- Job: a cross member of a dog crate's base. It ties skids, tray runners and side rims together, and guides a sliding tray sideways.
- Datum: the crate's centre line, at the height of this member's axis where it crosses the floor.
- Skids below and runners above, all 4 mm wire: at 0, ±103 and ±190 mm.
- Side rims, 4 mm wire: axes at ±225 mm, 54.8 mm up. The member passes outside them.
- In the outer two places, 4 mm rail legs also join it at ±225 mm, 37.3 mm up.
- The tray's underside is 5.7 mm up. Its floor is flat to ±204 mm, then rounds up at 3.6 mm radius into walls that lean out 12 degrees, to ±216 mm at the rim.
- Load: 10 N outward at each rim.
- Wet, with urine; 200,000 a year.

One 4 mm steel wire, bent on a CNC bender, makes the floor and both side posts, so no joint is needed at the corners.

A square corner would leave the tray about 11 mm of wander to each side. Instead the wire stays flat to 205 mm, slopes up to 228.7 mm at a height of 27 mm, and then stands upright. The slope meets the rounded foot of the tray and leaves it about 1.6 mm of play to each side.

The flat still reaches past the outermost runner, and the upright part begins below the rail legs, so every weld lies on straight wire. The posts end 56.8 mm up, level with the top of the rims.

At the foot of a post, 10 N x 54.8 mm = 548 N·mm gives 87 MPa. All bends share a 6 mm centre-line radius. The ends are chamfered, and the wire is plated with the base.

The model, in OpenSCAD:

```openscad
// Floor wire. Its sloping corners guide the tray

$fn = 96;

FRAME = 4;
SINK = 0.3;
HEAVY = FRAME - SINK; // frame wire across frame wire
CHAMFER = 0.3;
CORNER = 6;
SLEEVE_SPAN = 8.5; // from a side rim up to the bottom wire of the crate wall hinged on it, axis to axis
WALL_X = 225;
WALL_Z = 69;
RIM_Z = WALL_Z - SLEEVE_SPAN;
FLOOR_Z = FRAME / 2 + HEAVY;
FLOOR_FLAT = 205;
FLOOR_RISE = 27;
UPTURN_X = WALL_X + HEAVY;
UPTURN_H = RIM_Z + FRAME / 2 - FLOOR_Z;
BEND_STEPS = 24;

half = [[FLOOR_FLAT, 0], [UPTURN_X, FLOOR_RISE], [UPTURN_X, UPTURN_H]];
points = concat([for (i = [len(half) - 1 : -1 : 0]) [-half[i][0], half[i][1]]], half);

// direction of the wire from point i to the next, in the XZ plane
function heading(i) =
    let (d = points[i + 1] - points[i])
    atan2(d[1], d[0]);

// sections are [centre in XZ, heading, radius]
function bend(i) =
    let (
        from = heading(i - 1),
        to = heading(i),
        mid = (from + to) / 2,
        centre = points[i] + CORNER / cos((to - from) / 2) * [-sin(mid), cos(mid)]
    )
    [for (k = [0 : BEND_STEPS])
        let (h = from + (to - from) * k / BEND_STEPS)
        [centre + CORNER * [sin(h), -cos(h)], h, FRAME / 2]];

module sweep_wire(sections) {
    n = $fn;
    last = len(sections) - 1;
    polyhedron(
        points = [
            for (s = sections, j = [0 : n - 1])
                let (a = 360 * j / n, u = s[2] * cos(a))
                [s[0][0] + u * sin(s[1]), s[2] * sin(a), s[0][1] - u * cos(s[1])]
        ],
        faces = concat(
            [[for (j = [0 : n - 1]) j]],
            [for (i = [0 : last - 1], j = [0 : n - 1])
                let (k = (j + 1) % n)
                [i * n + j, (i + 1) * n + j, (i + 1) * n + k, i * n + k]],
            [[for (j = [n - 1 : -1 : 0]) last * n + j]]
        )
    );
}

sweep_wire(concat(
    [
        [[-UPTURN_X, UPTURN_H], -90, FRAME / 2 - CHAMFER],
        [[-UPTURN_X, UPTURN_H - CHAMFER], -90, FRAME / 2]
    ],
    [for (i = [1 : len(points) - 2]) for (s = bend(i)) s],
    [
        [[UPTURN_X, UPTURN_H - CHAMFER], 90, FRAME / 2],
        [[UPTURN_X, UPTURN_H], 90, FRAME / 2 - CHAMFER]
    ]
));
```
